Please design the bearing for a folding drone arm. The arm turns on a hardened steel pin, 5.97 mm in diameter, through 105°. It is moved by hand, a few thousand times in its life, outdoors and without regular greasing.

The bearing lives in an aluminium knuckle 17 mm high and 13 mm thick across the pin, which will be bored to suit. A spring washer with a 6.2 mm hole presses on the knuckle's upper end with 600 N, to hold the arm by friction. A flat bronze washer supports the lower end.

While it folds, the arm's weight tilts the bearing with up to 1.7 N m. Flight loads bypass it. Each aircraft has four, which makes 240 a year.

Movement is slow and rare, so a plain bush is enough. Phosphor bronze runs well on hardened steel with little grease and stands rain.

The bore is 6.00 mm, 0.03 mm over the pin. The press fit closes it by about as much, so it must be reamed to size again in place. I use the knuckle's full 17 mm height, because length resists tilting best: 1.7 N m over 17 mm on a 6 mm pin gives an edge pressure of 1,700 × 6 / (6 × 17²) = 6 MPa.

A 1 mm wall brings the outside to 8 mm and leaves 2.5 mm of aluminium on each side of the hole. The bush is 8.04 mm for a press fit in an 8 mm bore, and its first 0.5 mm is tapered so that it starts straight.

It ends level with the knuckle. The spring's inner edge then rubs on bronze and not on soft aluminium. The bush is turned, reamed and parted in one chucking, so bore and outside are concentric.

CAD program (FreeCAD, mm):

```python
"""Hinge bush."""

import FreeCAD as App
import Part
from FreeCAD import Vector

PIN_D = 6
BUSH_D = 8
KNUCKLE_H = 17


def turned(outside, inside):
    """A body of revolution from rows (diameter, station), both lists in rising order."""
    points = [Vector(d / 2, 0, s) for d, s in [*outside, *inside[::-1]]]
    section = Part.Face(Part.makePolygon([*points, points[0]]))
    return section.revolve(Vector(0, 0, 0), Vector(0, 0, 1), 360)


BUSH_OUTSIDE = [(BUSH_D - 0.4, -KNUCKLE_H / 2), (BUSH_D + 0.04, 0.5 - KNUCKLE_H / 2), (BUSH_D + 0.04, KNUCKLE_H / 2)]
BUSH_INSIDE = [(PIN_D, -KNUCKLE_H / 2), (PIN_D, KNUCKLE_H / 2)]

result = turned(BUSH_OUTSIDE, BUSH_INSIDE)
Part.show(result)
```
